Lagging is needed on top of the steel lid of a chiller's tank, which can be at -5 °C in a 30 °C room. It must leave the fittings free. Positions in mm from the lid's centre, x right and y rearwards.

- Lid 206 x 164; screw heads, 8 diameter, at ±96/±75
- Filling spout, 28 diameter with a tapered tip, pushed in blind from above at 70/-41; the pad closes the gap around it
- Shaft coupling, 14 diameter, turning at -2/0
- Riser tubes, 14 diameter, at -40/0 and 36/0; their lagged hoses begin 10.3 above the lid
- Hexagons, 13 across flats, at -66/12 and -60/-32
- Level tube at -80/-18, with a hose clamp reaching 7.4 from its axis
- Motor bracket's feet: x -22 to 18, y 25 to 42 and -42 to -25
- Number needed: 2,000 a year

Closed-cell foam 10 mm thick fills the height up to the lagged hoses, so the lagging carries on from lid to hose with hardly a gap. It covers 0.028 m² and leaks about 0.028 x 4 x 35 = 4 W. Every opening goes straight through, so a steel-rule die cuts the whole pad at one stroke.

Most openings are looser than what stands in them. The turning coupling has 2 mm all round in an 18 mm hole, and the two hexagons get the same size. The level tube's hole is 20 mm, which clears the clamp's ear. Two windows of 42 x 20 mm leave at least 1 mm along the sides of the bracket's feet, and 0.6 mm at the corners nearest the shaft, where the windows are rounded.

The spout's hole is the exception. At 27 mm it is 1 mm smaller than the spout, so the foam grips it and closes the gap.

The corners have a radius of 38 mm, which keeps the foam 4 mm away from the lid's screw heads.

The model, in build123d:

```python
"""Lid pad. The lid's centre is at x = 0, y = -92 here, and the pad's underside at z = 0."""

from build123d import *

CUT, SIDES = Mode.SUBTRACT, (-1, 1)
FILLER = (70, -133)
SPOUT_D = 28
TANK_Y = -92
PAD = 10
PAD_OUTLINE = (204, 160, 38)
PAD_WINDOW = (42, 20, 2)
NIPPLE = (-80, -110)
PROBE = (-66, -80)
FLOAT = (-60, -124)
PUMP_X = -2
RISER_R = 38
RISER_TUBE = (14, 1.5)
BRIDGE_SCREW = 35
PUMP = Pos(PUMP_X, TANK_Y)
RISERS = [(PUMP_X + s * RISER_R, TANK_Y) for s in SIDES]  # supply, return
PAD_HOLES = [(SPOUT_D - 1, FILLER), (20, NIPPLE), *[(18, place) for place in (PROBE, FLOAT, (PUMP_X, TANK_Y))], *[(RISER_TUBE[0] + 1, place) for place in RISERS]]
PAD_WINDOWS = [PUMP * Pos(0, s * (BRIDGE_SCREW - 1)) for s in SIDES]  # for the bridge's feet

with BuildPart() as pad:
    with BuildSketch():
        with Locations((0, TANK_Y)):
            RectangleRounded(*PAD_OUTLINE)
        with Locations(*PAD_WINDOWS):
            RectangleRounded(*PAD_WINDOW, mode=CUT)
        for d, place in PAD_HOLES:
            with Locations(place):
                Circle(d / 2, mode=CUT)
    extrude(amount=PAD)

result = pad.part
```
